In a pair of office scissors, the thumb moves this blade. The pivot is the origin, x points to the tips, and the blade lies on the z = 0 face of its mate, whose edge runs from (5.4, 6.4) to (91.7, 3.1) when closed. It turns on a fixed 4.05 mm shoulder, pressed down by an 8.5 mm nylon washer with about 80 N. The edges must meet under light pressure right to the tips. Closed, this blade must cover its mate's edge, and it may have no sharp point.

Its rear end sits in a plastic handle, whose nose slants from (-21, -11) to (-30, -3), with room back to x = -61 below a line through (-30, -3) and (-61, -7) and above one through (-23, -11) and (-49, -24); the thumb opening starts at about x = -58 below y = -14. The thumb pushes with up to 100 N toward +y at (-72, -11). Damp cloths must not rust it. Make 500,000 a year.

Stainless 420 can be hardened for the edge and stands the damp. The blade is blanked from strip with its holes, set, hardened and ground to 1.8 mm.

The 4.2 mm pivot hole leaves 0.15 mm of play on the shoulder. The edge runs from (5.5, -6.6) to (92, 1.8), about 7 mm off the pivot, so the crossing point travels outwards as the blades close. A free curve of 0.5 mm toward the mate, starting at x = 12, and 1 degree of twist supply the pressure. The back stays above the mate's edge all along and so covers it. The tip is about 2 mm wide with rounded corners.

At the rear the blade widens into a short paddle that ends before the thumb opening, with two 3 mm holes for the plastic to lock into. Its neck near x = -25 is about 6.5 mm wide, where the thumb's 4,700 N·mm gives 4,700/12.7 = 370 MPa.

The part in FreeCAD (millimetres):

```python
"""Upper blade."""

import math
import FreeCAD as App
import Part
from FreeCAD import Vector

BLADE_T = 1.8
PIVOT_D = 4.2
SET, SET_AT, TWIST = 0.5, 12, 1
EDGE_ANGLE = 60
TIP_X = 92
KEY_D = 3  # holes in the tangs, which the plastic fills
UPPER_TANG = [(-32, -5.5, 10), (-45, -5.6, 5), (-52, -8.3, 10), (-59.5, -10.5, 2), (-54, -16, 10), (-52.5, -23.7, 2),
              (-36, -15.2, 20), (-24, -9.7, 5)]
UPPER = dict(
    outline=[(5.5, -6.6, 0), (TIP_X, 1.8, 0.5), (91, 3.8, 1.8), (50, 6.9, 1500), (-9, 9, 2), (-16, 2, 25), (-24, -2.8, 25),
             *UPPER_TANG, (3.5, -7.9, 1)],
    side=1, hole=PIVOT_D, keys=[(-37, -11), (-44.5, -13)])


def rounded(corners):
    """A flat sketch through corners (x, y, radius)."""
    points = [Vector(x, y, 0) for x, y, _ in corners]
    bends = []
    for i, (x, y, radius) in enumerate(corners):
        point = points[i]
        back = (points[i - 1] - point).normalize()
        ahead = (points[(i + 1) % len(points)] - point).normalize()
        half = back.getAngle(ahead) / 2
        reach = radius / math.tan(half)
        middle = point + (back + ahead).normalize() * (radius / math.sin(half) - radius)
        bends.append((point + back * reach, middle, point + ahead * reach))
    edges = []
    for i, (start, middle, end) in enumerate(bends):
        edges.append(Part.LineSegment(bends[i - 1][2], start).toShape())
        if corners[i][2]:
            edges.append(Part.Arc(start, middle, end).toShape())
    return Part.Face(Part.Wire(edges))


def cutting_edge(blade):
    """Its heel and its tip."""
    return [Vector(x, y, 0) for x, y, _ in blade["outline"][:2]]


def bow(blade):
    """The room between a blade's faces as it sits closed: flat up to SET_AT, then its arc, less what its mate bends back."""
    (heel, tip), side, sections = cutting_edge(blade), blade["side"], []
    for share in (k / 8 for k in range(9)):
        x = SET_AT + (TIP_X - SET_AT) * share
        lean = SET * share ** 2 - SET * share ** 1.5  # the free arc, less the bend of a tapered blade pressed at its tip
        edge = heel + (tip - heel) * ((x - heel.x) / (tip.x - heel.x)) - Vector(0, 0, side * lean)
        twist = math.radians(TWIST * share)
        across = Vector(0, side * math.cos(twist), side * math.sin(twist))
        half_width = across * (TIP_X / 2)
        thickness = Vector(1, 0, 0).cross(across) * BLADE_T
        corners = [edge - half_width, edge + half_width, edge + half_width + thickness, edge - half_width + thickness]
        sections.append(Part.makePolygon([*corners, corners[0]]))
    flat = Part.Face(sections[0]).extrude(Vector(-TIP_X, 0, 0))
    return Part.makeLoft(sections, True, False, False, 8).fuse(flat)


blade = UPPER

heel, tip = cutting_edge(blade)
along, run = (tip - heel).normalize(), BLADE_T / math.tan(math.radians(EDGE_ANGLE))
holes = [Part.makeCylinder(blade["hole"] / 2, 4 * BLADE_T, Vector(0, 0, -2 * BLADE_T))]
holes += [Part.makeCylinder(KEY_D / 2, 4 * BLADE_T, Vector(x, y, -2 * BLADE_T)) for x, y in blade["keys"]]

inward = Vector(0, 0, blade["side"]).cross(along)
up = along.cross(inward)
corners = [heel + inward * u + up * v
           for u, v in [(-run, -BLADE_T), (2 * run, 2 * BLADE_T), (-run, 2 * BLADE_T)]]
bevel = Part.Face(Part.makePolygon([*corners, corners[0]])).extrude(along * TIP_X)

plate = rounded(blade["outline"]).extrude(Vector(0, 0, 4 * BLADE_T))
plate.translate(Vector(0, 0, -2 * BLADE_T))
for hole in holes:
    plate = plate.cut(hole)
plate = plate.cut(bevel).common(bow(blade)).removeSplitter()

result = plate
Part.show(result)
```
